Joint pin for the hydraulic arm of a submersible. Four of them serve one arm: two carry cylinder eyes, two are the shoulder and elbow hinges.

- It passes through two plates, each 10 mm thick, with 20 mm holes. Their outer faces are 96 mm apart and their inner faces 76 mm.
- In the cylinder joints, an eye 20 mm wide with a 20.05 mm bore sits in the middle. It loads the pin with up to 11.3 kN when the relief valve opens.
- In the hinges it turns in bronze bushes of 20.02 mm bore.
- It must not creep out endways, and has to come out on deck with hand tools.
- Sea water, with sand in it.

Eight a year.

Bending decides this pin. The eye pushes in the middle and the plates hold 43 mm to each side, so the moment is 5,650 × (43 − 5) = 215,000 N mm. On a 19.95 mm shank that is 275 MPa.

Annealed 316 yields at about 205 and would bend. I keep 316 for the sea, but order it as strain-hardened bar with at least 340 MPa proof stress. The margin is thin, and applies only while the relief valve is open.

The pin is turned, with a 36 mm head 4 mm thick at one end. The shank is 96 mm long, flush with the far plate. An M8 thread, 16 mm deep, takes a screw and a cap there, set with thread locker. A plain round head would give no hold, and the pin would turn with the key. So the head has two milled flats, 30 mm apart, and a spanner holds the pin while the key frees the screw. At 19.95 mm it runs with 0.07 mm of play in the bushes. A 1 mm chamfer leads it in, and hard chrome keeps the sand from scoring it in the bushes.

The model, in CadQuery:

```python
"""Long pin."""

import cadquery as cq

PITCH = {3: 0.5, 4: 0.7, 5: 0.8, 6: 1.0, 8: 1.25, 10: 1.5, 16: 1.5, 20: 1.5}  # M16 and M20 are fine, for connectors and valves
RUN = 0.05
OUTER_HALF = 48
PIN_D = 20
PIN_HEAD = 36
PIN_HEAD_T = 4
PIN_FLATS = 30  # across the head, for the spanner that holds the pin while its screw is turned


def tapped(body, size, depth):
    """Blind thread in the lower end, drilled three pitches deeper."""
    drill = round(size - PITCH[size] + 0.01, 1)
    return (
        body.faces("<Z").workplane(origin=(0, 0, 0)).hole(size, depth)
        .faces("<Z").workplane(origin=(0, 0, 0)).hole(drill, depth + 3 * PITCH[size])
    )


diameter = PIN_D
length = 2 * OUTER_HALF

r = (diameter - RUN) / 2
pin = (
    cq.Workplane("XZ")
    .polyline([
        (0, -length),
        (r - 1, -length),
        (r, 1 - length),
        (r, 0),
        (PIN_HEAD / 2, 0),
        (PIN_HEAD / 2, PIN_HEAD_T - 1),
        (PIN_HEAD / 2 - 1, PIN_HEAD_T),
        (0, PIN_HEAD_T),
    ])
    .close()
    .revolve(360, (0, 0), (0, 1))
)
flats = (
    cq.Workplane("XY")
    .pushPoints([(0, side * (PIN_FLATS / 2 + 5)) for side in (1, -1)])
    .box(PIN_HEAD, 10, 3 * PIN_HEAD_T)
)
pin = pin.cut(flats)

result = tapped(pin, 8, 16)
```
